- Closes the waist unit of a powered brace: motor, pump, battery and circuit boards. Arms brush and lean on it, and it sees light rain.
- Datum: the case's rim plane is x 0, outward positive; y backward and z up from the pump's centre.
- Case: y −84 to 88, z −58 to 100, corners cut by 12 mm, wall 1.8 mm. M3 inserts at y −75 and 79, z −49 and 91.
- A 1.5 mm foam seal lies on the rim's top and sides, to be squeezed to 1 mm.
- Spinning rotor: 60 mm across, on y 0, reaching x 12.8 between z 56 and 89. Its fixed bracket has an edge at x 4.8, z 46.
- Battery: its 40 × 56 mm foam pad at y 60, z 29 stands at x 4.8 and wants 1 mm of squeeze.
- An air baffle in the case at y 33–35 must carry on to the lid's face.
- A 3 mm light pipe at y −51, z 29; a cable grommet for a 5 mm hole in the lower seam at y −23.5.
- Nothing beyond x 25. 150 a year, no mould.

Above all the lid must never be pushed onto the rotor. It is 20 mm deep with a 1.8 mm wall, which leaves 5.4 mm over the rotor. A rib below the rotor reaches to 0.3 mm from the motor's bracket, so a leaning arm soon rests on metal. Two more ribs, 6 mm high, stiffen the face on both sides of the rotor's crown, where the rotor curves away from them.

With so many ribs and no mould, I sinter it in PA12. The edges are chamfered by 10 mm so that sleeves slide off.

Three ribs reach down to x 3.8 and press the battery's pad by 1 mm. A wall continues the baffle. A recess 1 mm deep takes the foam seal, while the corner bosses seat hard on the case, so the screws can't crush the foam. Their heads are sunk, with 4 mm of nylon under them. Tongues reach 3 mm into the case and place the lid. A 5.4 mm deep sleeve grips the light pipe, and half the grommet's seat is cut in the lower edge.

CAD program (FreeCAD, mm):

```python
"""Hip lid. Here x counts from the pump's centre, so the case's rim lies at x 24; y and z are the brief's."""

import math
import FreeCAD as App
import Part
from FreeCAD import Vector

COVER_EDGE = 3
COVER_PLAY = 0.3
PUMP_COVER_Y = 44
MODULE = 0.8
TEETH = 17
GEAR_X = MODULE * TEETH / 2
BRACKET_T = 2.5
BRACKET_W = 44
BRACKET_H = 47
CLIP_AT = (-14, -38)
CLIP_REACH = 9.5
CASE_WALL, CASE_X, CASE_Y, CASE_Z, CASE_CORNER = 1.8, (-32, 24, 44), (-84, 88), (-58, 100), 12
LID_CHAMFER, LID_SEAT, CASE_BOSS, CASE_BOSS_IN = 10, 4, 8, 9
CASE_SCREWS = [(y, z) for y in (CASE_Y[0] + CASE_BOSS_IN, CASE_Y[1] - CASE_BOSS_IN) for z in (CASE_Z[0] + CASE_BOSS_IN, CASE_Z[1] - CASE_BOSS_IN)]
LID_RIBS = (-19, 19)
LID_RIB_H = 6
GASKET_GAP = 1
BATTERY = (56, 50, 70)
BATTERY_AT = (60, 29)
BATTERY_PAD = (40, 56, 3)
CRADLE_PLAY = 0.3
BOARD_AT = (-57, 25)
LAMP_AT = (6, 4)
PIPE_D = 3
GROMMET_AT = (CASE_X[1], CLIP_AT[0] - CLIP_REACH)
GROMMET_HOLE = 5
GROMMET_OD = 8
GROMMET_T = 1.5
SHELF, SHELF_Z, PAD_SQUEEZE = (21, 50, 1.5), 90.5, 1
FAN_AT = (-14.5, -28)
BELT_Z = 45
CLEARANCE = {2.5: 2.7, 3: 3.4, 4: 4.5, 5: 5.5, 6: 6.6}


def hole(at, d, depth):
    return Part.makeCylinder(d / 2, depth, at, Vector(-1, 0, 0))


def block(start, end, y, z, width, height):
    """A box from x start to x end, centred on y and z."""
    return Part.makeBox(end - start, width, height, Vector(start, y - width / 2, z - height / 2))


def rounded(corners, r):
    """A closed flat wire through corners, each rounded to radius r."""
    arcs = []
    for before, p, after in zip(corners[-1:] + corners, corners, corners[1:] + corners[:1]):
        a, b = (before - p).normalize(), (after - p).normalize()
        half = a.getAngle(b) / 2
        middle = p + (a + b).normalize() * (r / math.sin(half) - r)
        arcs.append((p + a * (r / math.tan(half)), middle, p + b * (r / math.tan(half))))
    edges = []
    for arc, following in zip(arcs, arcs[1:] + arcs[:1]):
        edges.append(Part.Arc(*arc).toShape())
        edges.append(Part.LineSegment(arc[2], following[0]).toShape())
    return Part.Wire(edges)


PIPE_AT = (BOARD_AT[0] + LAMP_AT[0], BOARD_AT[1] + LAMP_AT[1])
BAFFLE_Y, BAFFLE_Z = BATTERY_AT[0] - BATTERY[1] / 2 - CRADLE_PLAY - CASE_WALL, (BATTERY_AT[1] - BATTERY[2] / 2 - CRADLE_PLAY - CASE_WALL, SHELF_Z + SHELF[2])


def case_outline(inset, x):
    (y0, y1), (z0, z1), c = (CASE_Y[0] + inset, CASE_Y[1] - inset), (CASE_Z[0] + inset, CASE_Z[1] - inset), CASE_CORNER - 0.6 * inset
    corners = [(y0 + c, z0), (y1 - c, z0), (y1, z0 + c), (y1, z1 - c), (y1 - c, z1), (y0 + c, z1), (y0, z1 - c), (y0, z0 + c)]
    return rounded([Vector(x, y, z) for y, z in corners], COVER_EDGE)


def grommet_seat():
    at = Vector(*GROMMET_AT, CASE_Z[0])
    seat = Part.makeCylinder(GROMMET_HOLE / 2, CASE_WALL, at)
    return seat.fuse(Part.makeCylinder(GROMMET_OD / 2 + 1, CASE_WALL - GROMMET_T, at))


def baffle(start, end):
    """Parts the battery from the motor, and turns the fan's air toward the valves, the motor and the boards."""
    return Part.makeBox(end - start, CASE_WALL, BAFFLE_Z[1] - BAFFLE_Z[0], Vector(start, BAFFLE_Y, BAFFLE_Z[0]))


def gasket(x, play=0):
    along = Vector(GASKET_GAP, 0, 0)
    strip = Part.Face(case_outline(-5 * play, x)).extrude(along)
    strip = strip.cut(Part.Face(case_outline(CASE_WALL + play, x)).extrude(along))
    top = CASE_Z[0] + CASE_CORNER + COVER_EDGE - play
    return strip.cut(Part.makeBox(GASKET_GAP + 2, 300, 50, Vector(x - 1, -150, top - 50)))


back, rim, face = CASE_X
w, press = CASE_WALL, back + CASE_WALL + BATTERY[0] + BATTERY_PAD[2] - PAD_SQUEEZE
lid = Part.makeLoft([case_outline(0, rim), case_outline(0, face - LID_CHAMFER), case_outline(LID_CHAMFER, face)], True, True)
room = Part.makeLoft([case_outline(w, rim), case_outline(w, face - LID_CHAMFER - 0.8), case_outline(LID_CHAMFER + 0.8, face - w)], True, True)

# the screws' bosses and the baffle stay solid in the lid's room
for y, z in CASE_SCREWS:
    room = room.cut(Part.makeCylinder(CASE_BOSS / 2 + 0.5, face - w - rim, Vector(rim, y, z), Vector(1, 0, 0)))
room = room.cut(baffle(rim + COVER_PLAY, face - w))
lid = lid.cut(room)
lid = lid.cut(gasket(rim, 0.2))

# ribs that press the battery into its cradle
added = [block(press, face - w, BATTERY_AT[0], BATTERY_AT[1] + dz, BATTERY_PAD[0] - 10, w) for dz in (-20, 0, 20)]

# rib that props the lid on the motor's bracket
prop_x, prop_y = GEAR_X + BRACKET_W / 2 + COVER_PLAY, -PUMP_COVER_Y / 2
added.append(Part.makeBox(face - w - prop_x, BAFFLE_Y - prop_y, w, Vector(prop_x, prop_y, BRACKET_H - BRACKET_T / 2 - w / 2)))
for y in LID_RIBS:
    added.append(Part.makeBox(LID_RIB_H, w, CASE_Z[1] - LID_CHAMFER - BRACKET_H + BRACKET_T, Vector(face - w - LID_RIB_H, y - w / 2, BRACKET_H - BRACKET_T / 2)))

for start, thick in ((rim - 3, w), (rim + GASKET_GAP, w + 1)):  # tongues that locate the lid, and their roots on its wall
    end = face - LID_CHAMFER + 1
    for y, z in ((CASE_Y[0] + 1.5 * w + 0.25, BELT_Z), (CASE_Y[1] - 1.5 * w - 0.25, FAN_AT[1])):
        added.append(block(start, end, y, z, thick, 24))
    for y in (-50, 50):
        for z in (CASE_Z[0] + 1.5 * w + 0.25, CASE_Z[1] - 1.5 * w - 0.25):
            added.append(block(start, end, y, z, 24, thick))

# sleeve for the light pipe
added.append(Part.makeCylinder(PIPE_D / 2 + w, 3 * w, Vector(face, *PIPE_AT), Vector(-1, 0, 0)))
lid = lid.multiFuse(added).removeSplitter()

lid = lid.cut(hole(Vector(face, *PIPE_AT), PIPE_D, 3 * w + 1))
lid = lid.cut(grommet_seat())
for y, z in CASE_SCREWS:
    lid = lid.cut(hole(Vector(face, y, z), 6.2, face - rim - LID_SEAT))
    lid = lid.cut(hole(Vector(face, y, z), CLEARANCE[3], face - rim + 1))

result = lid.removeSplitter()
Part.show(result)
```
